This is a dark trim band that separates a robot wrist's rounded shell from the paddle in front of it. The wrist's pitch axis is Y, and x points to the paddle. The shell is a drum of 34.5 mm radius about that axis, widest at y -30, rounded off toward y -60 and cut open at y -10; its wall is 1.6 mm and its front edge lies in the plane x 10. The paddle starts at x 13.5. Shell, band and paddle move together, round a fixed drive housing of 43 mm diameter on the axis. The paddle's arm comes from the drive's output and runs forward through the band, at y -38 to -26 and there between z -20 and 19. Shell and band, glued together, are slid over arm and housing from the side of -y. There is no load but touch, and 120 are made a year.

The band has to fill a 3.5 mm slot and read as a shadow line. I make it 3.3 mm wide, which leaves 0.2 mm to the paddle, and set its outside 0.5 mm below the shell's surface, so small errors between the two do not show as a step.

It is sintered in PA12 and painted dark apart from the shell, which saves masking. The band is 3 mm thick, more than the shell's wall, and despite the setback about 1.1 mm of the shell's edge is left to glue it to.

It stays open at y -10 like the shell, so the fixed housing can enter. Near that opening its inner faces are trimmed to z 20 and -22.4, so that it passes the paddle's arm with about 1 mm to spare above and 2.4 mm below.

The part in build123d (millimetres):

```python
"""Wrist ring."""

import math
from collections import namedtuple
from build123d import *

Drum = namedtuple("Drum", "x r y near far n")
J6_GAP = -10
BALL = Drum(0, 34.5, -30, 30, 29, 2.5)
BALL_RIM = 10
PADDLE_ROOT = 13.5
PADDLE_HUB_R = 20


def brick(x0, x1, y0, y1, z0, z1):
    return Solid.make_box(x1 - x0, y1 - y0, z1 - z0, Plane((x0, y0, z0)))


def drum_radius(drum, y):
    return drum.r * max(1 - (abs(y - drum.y) / (drum.near if y < drum.y else drum.far)) ** drum.n, 0) ** (1 / drum.n)


def drum_body(drum, y0, y1, grown=0):
    """A drum alone, from y0 to y1, grown by that much all round."""
    drum = drum._replace(r=drum.r + grown, near=drum.near + grown, far=drum.far + grown)
    ends = [y for a in range(-90, 91, 6) if y0 + 0.05 < (y := drum.y + (drum.near if a < 0 else drum.far) * math.sin(math.radians(a))) < y1 - 0.05]
    y0, y1 = max(y0, drum.y - drum.near), min(y1, drum.y + drum.far)
    side = [Vector(drum.x, y, -drum_radius(drum, y)) for y in sorted({y0, *ends, y1})]
    corners = [side[-1], Vector(drum.x, y1, 0), Vector(drum.x, y0, 0), side[0]]
    outline = Wire([Edge.make_spline(side), *(Edge.make_line(a, b) for a, b in zip(corners, corners[1:]) if (b - a).length > 1e-6)])
    return Solid.revolve(Face(outline), 360, Axis((drum.x, 0, 0), (0, 1, 0)))


def cut(*solids):
    add(list(solids), mode=Mode.SUBTRACT)


with BuildPart() as ring:
    add(drum_body(BALL, -99, J6_GAP, -0.5) & brick(BALL_RIM, PADDLE_ROOT - 0.2, -99, 99, -60, 60))
    cut(drum_body(BALL, -99, J6_GAP + 2, -3.5), brick(0, 20, BALL.y, 0, -PADDLE_HUB_R - 2.4, PADDLE_HUB_R))

result = ring.part
```
